Upper guard of a palm-sized indoor drone. Datum: the seam plane with the lower cage, z = 0 upward, on the craft's axis.

- Keeps 10 mm fingers off four propellers below the seam, and lets their air in from above.
- Rests on a flat rim, radius 53.8 to 55 mm, and on four pads, 4.75 mm wide, on the diagonals.
- Four 1.4 mm tapping screws come up through those pads at radius 53.2 mm and end at z = 2.8.
- The rim has four notches at x = ±3.7, front and rear: 1.3 mm wide, 1.15 mm deep, open inward, outer face at y = ±53.7. Use them to locate the part.
- Nothing may stand above z = 30 or outside radius 62 mm.
- A catching hand presses 20 N down on the centre; falls from 0.85 m occur.
- Indoor toy, red mirror look, as light as possible.
- 300,000 a year.

The guard must be open to air, closed to fingers and light, so I make it a lattice: five rings 1.8 mm wide and eight ribs, with gaps between rings of at most 8.8 mm along the slope. It is injection moulded in ABS, which takes a mirror coating. All windows are cut along z, so a plain two-part mould forms them.

The shell is a cap of 88 mm radius, rising 24 mm, with a 1.15 mm wall. Hand load enters at the centre, so four diagonal ribs, 2.7 mm wide, meet there and lead to the four screw posts. The inside is flat under the crown, which thickens it to 2.65 mm.

The posts are 2.8 mm wide with 1.1 mm pilots, 3.3 mm deep, so the screws do not bottom. Four tongues, 1.1 mm wide and 1.1 mm long, enter the notches with 0.1 mm of play per side and take sideways knocks. Eight slots in the band let in more air. Strength in a fall on the crown is still to be tested.

The model, in build123d:

```python
"""Dome."""

import functools
import math
from build123d import *

CAGE_R = 55
HEIGHT = 54
RIM_Z = 30  # the seam: this, HEIGHT and WELL_TOP_Z count from the craft's feet, but the model's z counts from the seam
WALL = 1
DOME_RISE = HEIGHT - RIM_Z
DOME_SPHERE_R = 88
DOME_WALL = 1.15
CROWN_PAD, BAND_PAD = 1.5, 0.1  # the wall is so much thicker at the apex, where a fall strikes it, and in the band
BAND_LEAN = 5
SHOULDER_R = 2.2
RING_RADII = [10.4, 18.6, 26.1, 35.6, 45.2]
RING_W = 1.8
LATTICE_R = 52.7
RIB_W = 2.2
CROSS_RIB_W = 2.7
WINDOW_CORNER_R = 0.7
APEX_CORNER_R = 4
WINDOW_DRAFT = 2
RIB_EDGE_R = 0.35
SLOT_COUNT = 8
SLOT_W, SLOT_H, SLOT_CORNER_R, SLOT_DRAFT = 21.4, 3.3, 1, 5
POST_D, POST_R = 2.8, 53.2
TONGUE_X, TONGUE_W = 3.7, 1.1  # two ribs inside the band, front and rear, that run on past the seam
TONGUE_Y = 53.6
TONGUE_T = 0.9
TONGUE_L = 1.1
LEAD_IN = 0.3
BOWL_R = 45.4  # the slots are cut from here outward; posts and tongues are drawn down from the dome's height here
HEAD_DRAFT = 0.6
WELL_TOP_Z = 26.8
CASE_SCREW_L = 6
PILOT_D, PILOT_SPARE = 1.1, 0.5
FAR = 2 * CAGE_R


def tan(degrees):
    return math.tan(math.radians(degrees))


def outline(corners):
    """A face through corners (u, v), or (u, v, radius) where the corner is rounded."""
    with BuildSketch() as face:
        with BuildLine():
            Polyline(*[c[:2] for c in corners], close=True)
        make_face()
        for u, v, radius in (c for c in corners if len(c) == 3):
            fillet(face.vertices().sort_by_distance((u, v, 0))[0], radius)
    return face.sketch


def turned(corners):
    """The solid of revolution about z of a section (r, z)."""
    with BuildPart() as part:
        revolve(Plane.XZ * outline(corners), Axis.Z)
    return part.part


def tapered(plan, start, end, angle, neutral=None):
    """The plan drawn from z = start to end, its walls leaning in by the angle; it has its true size at neutral (or start)."""
    way = (0, 0, math.copysign(1, end - start))
    with BuildPart() as part:
        extrude(Pos(Z=start) * plan, abs(end - start), dir=way)
        walls = part.faces().filter_by(lambda face: abs(face.normal_at().Z) < 0.5)
        draft(walls, Plane((0, 0, start if neutral is None else neutral), z_dir=way), angle)
    return part.part


def bar(section, start, end):
    """A section (across, z) drawn along x from start to end."""
    with BuildPart() as part:
        extrude(Plane.YZ.offset(start) * section, end - start, dir=(1, 0, 0))
    return part.part


def symmetric(half):
    """The face whose right half has these corners."""
    return outline(half + [(-c[0], *c[1:]) for c in reversed(half)])


def oblong(length, width, radius):
    with BuildSketch() as face:
        RectangleRounded(length, width, radius)
    return face.sketch


def outward_slot(width):
    """A plan that is round about a dome screw on +x, and runs out through the rim."""
    with BuildSketch() as face:
        SlotCenterPoint((CAGE_R, 0), (POST_R, 0), width)
    return face.sketch


def pilot(diameter, mouth, floor):
    """A cored hole for a tapping screw, with a lead-in at its mouth."""
    r, lead_in = diameter / 2, math.copysign(LEAD_IN / 2, floor - mouth)
    return turned([(0, mouth), (r + LEAD_IN / 2, mouth), (r, mouth + lead_in), (r, floor), (0, floor)])


@functools.cache
def dome_body(inset=0):
    """The saucer: a spherical cap on a leaning band. Its inside is smaller by the inset, and flat under the crown."""
    foot, top = (CAGE_R - inset - BAND_PAD, DOME_RISE - inset - CROWN_PAD) if inset else (CAGE_R, HEIGHT)
    with BuildPart() as part:
        with BuildSketch(Plane.XZ.rotated((0, 0, 45))):
            with Locations((0, DOME_RISE - DOME_SPHERE_R)):
                Circle(DOME_SPHERE_R - inset)
            add(outline([(0, 0), (foot, 0), (foot - top * tan(BAND_LEAN), top), (0, top)]), mode=Mode.INTERSECT)
            fillet(vertices().sort_by(Axis.X)[-2], SHOULDER_R - inset)
        revolve(axis=Axis.Z)
    return part.part


def dome_height(radius):
    return DOME_RISE - DOME_SPHERE_R + math.sqrt(DOME_SPHERE_R**2 - radius**2)


def dome_windows():
    """The eleven windows of the quarter between two diagonal ribs."""
    windows = []
    inner = [0] + [r + RING_W / 2 for r in RING_RADII]
    outer = [r - RING_W / 2 for r in RING_RADII] + [LATTICE_R]
    for r0, r1 in zip(inner, outer):
        with BuildSketch() as plan:
            Circle(r1)
            with Locations((CROSS_RIB_W / math.sqrt(2), 0)):
                Rectangle(FAR, FAR, rotation=-45, align=Align.MIN, mode=Mode.INTERSECT)
            if r0:
                Circle(r0, mode=Mode.SUBTRACT)
                Rectangle(2 * FAR, RIB_W, mode=Mode.SUBTRACT)
                fillet(plan.vertices(), WINDOW_CORNER_R)
            else:
                fillet(plan.vertices().sort_by(Axis.X)[1:], WINDOW_CORNER_R)
                fillet(plan.vertices().sort_by(Axis.X)[0], APEX_CORNER_R)
        middle = dome_height((r0 + r1) / 2) - DOME_WALL / 2
        for face in plan.faces():
            windows.append(tapered(face, dome_height(r0) + WALL, dome_height(r1) - 2 * DOME_WALL - CROWN_PAD / 2, WINDOW_DRAFT, middle))
    return windows


def rim_slots():
    """The eight notches in the band, midway between the ribs."""
    section = symmetric([(SLOT_W / 2 + (SLOT_H + WALL) * tan(SLOT_DRAFT) / 2, -WALL), (SLOT_W / 2 - SLOT_H * tan(SLOT_DRAFT) / 2, SLOT_H, SLOT_CORNER_R)])
    notch = bar(section, BOWL_R, CAGE_R + WALL)
    return [Rot(Z=(k + 0.5) * 360 / SLOT_COUNT) * notch for k in range(SLOT_COUNT)]


@functools.cache
def dome_skin():
    """The solid saucer with its windows sunk into it, their edges rounded."""
    with BuildPart() as part:
        add(dome_body())
        with PolarLocations(0, 4):
            add(dome_windows(), mode=Mode.SUBTRACT)
        crown = part.faces().filter_by(GeomType.SPHERE)[0]
        fillet([edge for wire in crown.inner_wires() for edge in wire.edges()], RIB_EDGE_R)
    return part.part


def dome_posts():
    """A post under each diagonal rib: it stands on a pad of the lower cage."""
    with BuildPart() as post:
        add(tapered(outward_slot(POST_D), dome_height(BOWL_R), 0, HEAD_DRAFT, 0))
        add(dome_body(DOME_WALL / 2), mode=Mode.INTERSECT)
    return [place * post.part for place in PolarLocations(0, 4, 45)]


def dome_pilots():
    """A pilot for a screw in each post, round to its floor where the band leans into the post."""
    hole = pilot(PILOT_D, 0, WELL_TOP_Z + CASE_SCREW_L + PILOT_SPARE - RIM_Z)
    return [place * hole for place in PolarLocations(POST_R, 4, 45)]


def dome_tongues():
    """Four ribs inside the band. Their ends sink into the rim: they locate the dome, and take knocks off its screws."""
    with BuildPart() as pair:
        with GridLocations(2 * TONGUE_X, 0, 2, 1):
            add(tapered(Pos(0, TONGUE_Y) * oblong(TONGUE_W, 2 * TONGUE_T, LEAD_IN), dome_height(BOWL_R), 0, HEAD_DRAFT, 0))
        add(dome_body(DOME_WALL / 2), mode=Mode.INTERSECT)
        with GridLocations(2 * TONGUE_X, 0, 2, 1):
            add(tapered(Pos(0, TONGUE_Y - TONGUE_T / 2) * oblong(TONGUE_W, TONGUE_T, LEAD_IN), 0, -TONGUE_L, SLOT_DRAFT))
    return [place * rib for place in PolarLocations(0, 2) for rib in pair.solids()]


with BuildPart() as dome:
    add(dome_skin())
    add(dome_body(DOME_WALL), mode=Mode.SUBTRACT)
    add(rim_slots(), mode=Mode.SUBTRACT)
    add(dome_posts())
    add(dome_tongues())
    add(dome_pilots(), mode=Mode.SUBTRACT)

result = dome.part
```
